A pool robot is lifted by a handle across its rear. Under the handle, a hand reaches in from behind and above. This part lines that pocket and keeps the hand away from the pump. Measure x from the centre, y rearward and z up from the pool floor, in mm.

- It rests on two posts and two cross ribs of the motor unit, tops at z 152.8. The posts, at (±24, 150), take 2.9 screws.
- The top cover's pocket wall ends above it at z 183.65, with its front face at y 132.4.
- The shell's rear opening is 196 wide. Its inner face leans 25° from upright, through y 183, z 155, and its lower edge is at z 155.
- The pump duct reaches back to y 131.
- A hand needs 150 of clear width.
- The handle carries the lifting load; this part takes only knocks.
- 20,000 a year, in chlorinated water.

Only knocks load this liner, so a thin ABS injection moulding is enough: 2.2 mm walls all over.

It is a trough with a floor, a front wall and two ends, open above and behind. The floor's upper face is at z 155, level with the lower edge of the shell's opening, so the hand meets no step. Its underside lies on the posts and ribs at z 152.8. Inside it is about 193 wide above its corner radii, well over the 150 needed.

The top edge stops at z 183.5, 0.15 below the cover's wall. The rear edge is cut along the same 25° slant as the shell. The front wall stays about 2 mm clear of the duct.

The ends and front wall lean about 1° so that the trough leaves its mould. The ends run into the floor with 18 mm radii, which are easy to rinse. Two 3.3 holes take the screws.

CAD program (CadQuery, mm):

```python
"""Handle well. Floor and back of the hand pocket."""

import math
import cadquery as cq

CORNER_R = 1.5
FAR = 300  # reach of a cutting body
CLEAR = {2.9: 3.3, 4.2: 4.6}
REAR_FACE = cq.Plane((0, 190, 165), (-1, 0, 0), (0, math.cos(math.radians(25)), math.sin(math.radians(25))))
WELL_Y, WELL_Z0, WELL_Z1, WELL_X, WELL_DEEP = 133, 155, 183.5, 96.5, 10.7
WELL_SEAT_Y = 150
WELL_SCREWS = [(s * 24, WELL_SEAT_Y) for s in (-1, 1)]


def tan(degrees):
    return math.tan(math.radians(degrees))


def well_body(grow):
    """The pocket's solid form, with its floor, ends and front wall moved outward by grow."""
    low, high = WELL_Z0 - grow, WELL_Z1 + 5
    lean = 1.4 / (230 - WELL_Z0)  # the ends open slightly toward the top

    def end_x(z):
        return WELL_X + (z - WELL_Z0) * lean + grow * math.hypot(1, lean)

    trough = (
        cq.Workplane("XZ", origin=(0, 100, 0))
        .polyline([(-end_x(low), low), (end_x(low), low), (end_x(high), high), (-end_x(high), high)])
        .close()
        .extrude(-100)
        .edges("|Y and <Z")
        .fillet(18 + grow)
    )
    front = WELL_Y + 2.2 - grow
    side = (
        cq.Workplane("YZ")
        .polyline([(front, high), (front + (high - 140) * tan(1), 140), (220, 140), (220, high)])
        .close()
        .extrude(120, both=True)
    )
    return trough.intersect(side).faces("<Y").edges("not >Z").fillet(CORNER_R + grow)


above = cq.Workplane("XY", origin=(0, 0, WELL_Z1)).rect(2 * FAR, 2 * FAR).extrude(FAR)
behind = cq.Workplane(REAR_FACE).workplane(offset=-WELL_DEEP).rect(2 * FAR, 2 * FAR).extrude(60 + WELL_DEEP)
screws = cq.Workplane("XY", origin=(0, 0, 150)).pushPoints(WELL_SCREWS).circle(CLEAR[2.9] / 2).extrude(15)

well = well_body(2.2).cut(well_body(0)).cut(above).cut(behind).cut(screws)

result = well
```
